A toy robot has a lit badge on its chest, and this part closes the opening and spreads the light of one blue lamp. The opening is 22 x 18 mm with 8 mm corners, in a gently curved wall 1.8 mm thick with a further 0.9 mm raised plate round the opening. Measured from the robot's centre plane, the wall's skin stands 26.4 mm forward at the middle of the opening, and the plate's skin 27.3 mm. The lamp is 3 mm across and 5.2 mm long, including a 3.8 mm flange 1 mm thick at its rear end, whose front must sit at 17 mm, on the opening's centre; its wires leave to the rear. A child may press the badge with 110 N, and it mustn't come out in either direction. 100,000 are needed a year.

The badge must glow, survive a thumb and fit from inside, so I mould it in blue-tinted polycarbonate. A raised middle fills the opening with 0.1 mm to spare all round and ends 0.2 mm below the plate, where it is shielded from scuffs. Behind the wall a flange reaches 2.5 mm past the opening on every side. It can't be pulled out forwards, and its area of about 185 mm² takes the cement. A press of 110 N loads that joint with only 0.6 MPa.

The middle is hollowed, which leaves the face about 1.4 mm thick, close to the flange's 1.3 mm, so that it cools evenly. A tube runs back to 17 mm and takes the lamp in a 3.1 mm seat, where its flange stops it and a drop of glue holds it. Beyond the first 2.6 mm the seat tapers, so that the core draws. About 4 mm stay free between the lamp's tip and the face, in which the light can spread.

The part in CadQuery (millimetres):

```python
"""Chest lens. y runs forward from the robot's centre plane; the opening's centre lies at x = 0, z = 122."""

import math
import cadquery as cq

WALL = 1.8  # of the robot's chest, without the raised plate
DRAFT = 0.8  # of the shells at their parting, degrees
RIB_DRAFT = 0.65  # of ribs, bosses and cores, degrees
PLAY = 0.1  # a side, between the lens's middle and the opening

# height, half width, depth, exponent of the superellipse, dip
CHEST_ROWS = [(90, 29.2, 22.4, 2.6, 0), (94.5, 34.3, 23.6, 2.6, 2), (106, 38.2, 25.4, 2.6, 0), (122, 42.4, 26.4, 2.7, 0),
              (134, 43.8, 25.4, 2.8, 0), (145, 43, 22.2, 2.8, 0), (149, 38.6, 19.6, 2.7, 0), (151.7, 29, 16.6, 2.6, 0),
              (155, 18.1, 13.2, 2.8, 0)]
PLATE_H = 0.9
BADGE, BADGE_Z, BADGE_LAMP = (22, 18, 8), 122, (0, 17)
LENS_FLANGE, LENS_WALL, CEMENT = 2.5, 1.3, 0.08
LED_D = 3
LED_SEAT = 3.1


def tan(degrees):
    return math.tan(math.radians(degrees))


def polar(radius, degrees):
    return radius * math.cos(math.radians(degrees)), radius * math.sin(math.radians(degrees))


def inward(line):
    """For each point (across, along) of an outline, the move that takes it 1 into the body."""
    normals = [cq.Vector(0, -1),
               *(cq.Vector(b[1] - a[1], a[0] - b[0]).normalized() for a, b in zip(line, line[1:])),
               cq.Vector(0, 1)]
    return [(a + b) * (-1 / (1 + a.dot(b))) for a, b in zip(normals, normals[1:])]


def sunk(rows, wall):
    """The rows of the surface that lies wall under the given one."""
    lines = [(half_w, s) for s, half_w, _, _, _ in rows], [(depth, s - dip) for s, _, depth, _, dip in rows]
    flank, ridge = [[cq.Vector(*p) + move * wall for p, move in zip(line, inward(line))] for line in lines]
    return [(b.y, b.x, c.x, row[3], b.y - c.y) for row, b, c in zip(rows, flank, ridge)]


def filled(rows):
    """More rows, on curves that pass through the given ones and never overshoot them."""
    pairs = list(zip(rows, rows[1:]))
    steps = [math.hypot(b[0] - a[0], max(abs(v - u) for u, v in zip(a[1:3], b[1:3]))) for a, b in pairs]
    rates = [[(v - u) / h for u, v in zip(a, b)] for (a, b), h in zip(pairs, steps)]
    slopes = [rates[0],
              *([2 * p * q / (p + q) if p * q > 0 else 0 for p, q in zip(a, b)] for a, b in zip(rates, rates[1:])),
              rates[-1]]

    def between(k, t):
        return tuple((1 + 2 * t) * (1 - t) ** 2 * a + t * t * (3 - 2 * t) * b + t * (1 - t) * steps[k] * ((1 - t) * p - t * q)
                     for a, b, p, q in zip(rows[k], rows[k + 1], slopes[k], slopes[k + 1]))

    return [*(between(k, t / 3) for k in range(len(steps)) for t in range(3)), rows[-1]]


def arch(n, count=16):
    """Evenly spaced points (across, height) of half a unit superellipse, and their spacing."""
    fine = [(math.copysign(abs(c) ** (2 / n), c), abs(s) ** (2 / n)) for c, s in (polar(1, k / 2) for k in range(361))]
    run = [0]
    for a, b in zip(fine, fine[1:]):
        run.append(run[-1] + math.dist(a, b))
    step, points = run[-1] / count, []
    for k in range(1, count):
        i = next(i for i, s in enumerate(run) if s > k * step)
        t = (k * step - run[i - 1]) / (run[i] - run[i - 1])
        points.append(tuple(a + (b - a) * t for a, b in zip(fine[i - 1], fine[i])))
    return [(1, 0), *points, (-1, 0)], step


def section(row, hi_in):
    """The front half of a row's outline. Its ends lean into the body by the draft."""
    s, half_w, depth, n, dip = row
    points, step = arch(n)
    lean = depth * tan(DRAFT)

    def point(c, r):
        b = cq.Vector(half_w, s) + hi_in * (lean * r)
        return cq.Vector(c * b.x, depth * r, b.y - dip * r * r)

    ways = [(point(c, 0.001) - point(c, 0)) * (1000 * c * step) for c in (1, -1)]
    return cq.Edge.makeSpline([point(c, r) for c, r in points], tangents=ways,
                              parameters=list(range(len(points))), scale=False)


def half(wall):
    """The body around the opening, as far as it lies wall under the chest's skin."""
    rows = sunk(CHEST_ROWS, wall)
    rows = [rows[0], *filled(rows[1:])]  # the skin has a crease at the second row
    moves = inward([(row[1], row[0]) for row in rows])
    curves = [section(row, move) for row, move in zip(rows[1:], moves[1:])]
    heights = [row[0] for row in rows[1:]]

    # the middle of the skin, from lines that run up through the outlines
    grid = []
    for k in range(25):
        line = cq.Edge.makeSpline([curve.positionAt(5 + k / 4, mode="parameter") for curve in curves], parameters=heights)
        grid.append([line.positionAt(s, mode="parameter") for s in range(106, 140)])
    surface = cq.Face.makeSplineApprox(grid, tol=0.001, minDeg=3, maxDeg=8)

    core = cq.Workplane("XY", origin=(0, 5, BADGE_Z)).box(32, 40, 28, centered=(True, False, True))
    pieces = core.val().split(surface).Solids()
    return cq.Workplane(obj=min(pieces, key=lambda piece: piece.Center().y))


def window(size, z, grow=0):
    w, h, r = size
    return (
        cq.Workplane("XZ", origin=(0, 8, z))
        .rect(w + 2 * grow, h + 2 * grow)
        .extrude(-32)
        .edges("|Y")
        .fillet(r + grow)
    )


def cone(at, d, length, draft=RIB_DRAFT):
    """A round boss or core, d across at its start, that grows forward."""
    return cq.Workplane(obj=cq.Solid.makeCone(d / 2, d / 2 + length * tan(draft), length, cq.Vector(*at), cq.Vector(0, 1, 0)))


def lamp_seat(at, depth):
    """It centres an LED at its mouth, where a drop of glue holds it, and has draft beyond."""
    r = LED_SEAT / 2
    return (
        cq.Workplane("XY", origin=at)
        .polyline([(0, 0), (r + 0.2, 0), (r, 0.3), (r, 2.6), (r - 0.15, depth), (0, depth)])
        .close()
        .revolve(360, (0, 0), (0, 1))
    )


size = BADGE
z = BADGE_Z
proud = PLATE_H
lamp = (BADGE_LAMP[0], BADGE_LAMP[1], z)

skin, back = 0.2 - proud, WALL + CEMENT
front_body, back_body = half(skin), half(back)
boss = cone(lamp, LED_D + 2.4, 20)

# how far the lens reaches in front of the lamp's mouth
ray = cq.Edge.makeLine(cq.Vector(*lamp), cq.Vector(lamp[0], 40, z))
reach = ray.intersect(front_body.val()).Edges()[0].Length()

hollow = (
    half(skin + LENS_WALL + 0.1)
    .intersect(window(size, z, -PLAY - LENS_WALL))
    .cut(boss)
    .union(lamp_seat(lamp, reach - LENS_WALL - 0.2))
)
middle = front_body.intersect(window(size, z, -PLAY)).cut(half(back + LENS_WALL - 0.1))

result = (
    back_body.intersect(window(size, z, LENS_FLANGE))
    .cut(half(back + LENS_WALL))
    .cut(window(size, z, -PLAY - LENS_WALL / 2))
    .union(middle)
    .union(boss.intersect(back_body))
    .cut(hollow)
)
```
